- Turns with a switch's handle on the roof of its box. At OFF a padlock joins it to a fixed ear, and the switch stays OFF.
- Datums: the flag's axis and the end face of its hub, 2.5 mm above the roof.
- Hub: 29.7 mm in diameter, in a 30 mm hole of the roof. A washer 2 mm thick and 39 mm across lies on the roof round the hub, under the flag. The flag must keep the hub from dropping in. Two M5 screws, 21 mm apart with 8.5 mm heads, clamp the flag to it.
- Fixed ear: an upright plate whose near face is 30.5 mm from the axis. Its 10 mm hole is 15.5 above the datum and 5 mm clockwise of the ear's radial line, seen from above.
- Padlock shackles up to 8 mm.
- Going ON, the flag turns 85 degrees clockwise and must pass the ear.
- Forcing the locked handle with 150 N puts up to 15 Nm on the flag.
- Indoors, dry. Yearly need: 1,000.

A padlock has to pass level through two upright plates, so the flag is a flat base with one edge folded up. It is laser-cut from 2 mm S355, bent once and zinc plated.

- **Ear:** its outer face is 24.5 mm from the axis, which leaves 6 mm to the fixed ear. It is 31 mm wide, so its corners sweep a radius of √(24.5² + 15.5²) = 29 mm and pass the fixed ear by 1.5.
- **Hole:** 10 mm, in line with the other at OFF. After 85 degrees the holes are far apart, so no padlock can join the ears at ON. One can still be hung in the fixed ear alone, though. An 8 mm shackle there stops the returning flag about 48 degrees short of OFF, with the switch still closed. A warning on the roof beside the ear must say that padlocks go in at OFF only.
- **Load:** 15 Nm at 23.5 mm is 640 N sideways on the shackle, or 640 / (8 x 2) = 40 MPa on the hole's edge. The hole sits off centre, so the shackle bears on the broad side, with 15.5 mm of metal behind it.
- **Base:** 39 x 38 mm, at least 4 mm beyond the 30 mm hole all round, so the hub stays up.

The part in build123d (millimetres):

```python
"""Flag."""

from math import cos, radians, sin
from build123d import *

def polar(r, angle):
    return r * cos(radians(angle)), r * sin(radians(angle))


SHEET = 1.5
PLATE = 2
M5_HOLE = 5.5
M6_HOLE = 6.6
TOP = 274
POINTER_SHOULDER = 20
POINTER_W = 38
HUB_L = 8
SPIGOT_L = 4.5
HUB_SCREWS = 10.5
HUB_GAP = 0.5
FLAG_EAR = 23.5
FLAG_EAR_W = 31
EAR_TOP = 25.5
SHACKLE = 10
SHACKLE_AT = (-5, 18)
FLAG_HUB_Z = TOP - SHEET - HUB_GAP - HUB_L


def bent(plane, path, t, width, radii=None):
    """A strip along its middle line, centred on the plane. The inside radius is one thickness unless given."""
    with BuildPart() as strip:
        with BuildSketch(plane):
            with BuildLine():
                FilletPolyline(path, radius=[r + t / 2 for r in radii or [t] * (len(path) - 2)])
            trace(line_width=t)
        extrude(amount=width / 2, both=True)
    return strip.part


def holes(plane, d, points, reach=4):
    """Pierces the piece being built, within reach of the plane."""
    with Locations(plane), Locations(*points):
        Cylinder(d / 2, 2 * reach, mode=Mode.SUBTRACT)


def hub_holes(d, step=90, start=0):
    holes(Plane.XY, d, [polar(HUB_SCREWS, start + a) for a in range(0, 360, step)], HUB_L + SPIGOT_L)


drop = FLAG_HUB_Z + HUB_L + SPIGOT_L - TOP
with BuildPart() as part:
    add(bent(Plane.XZ, [(0, PLATE / 2), (FLAG_EAR, PLATE / 2), (FLAG_EAR, EAR_TOP - drop)], PLATE, FLAG_EAR_W))
    fillet(part.edges().filter_by(Axis.X).group_by(Axis.Z)[-1], 3)
    with BuildSketch():
        RectangleRounded(2 * POINTER_SHOULDER - 1, POINTER_W, 1.5)
    extrude(amount=PLATE)
    holes(Plane.YZ.offset(FLAG_EAR), SHACKLE, [(SHACKLE_AT[0], SHACKLE_AT[1] - drop)])
    holes(Plane.XY, M6_HOLE, [(0, 0)])
    hub_holes(M5_HOLE)

result = part.part
```
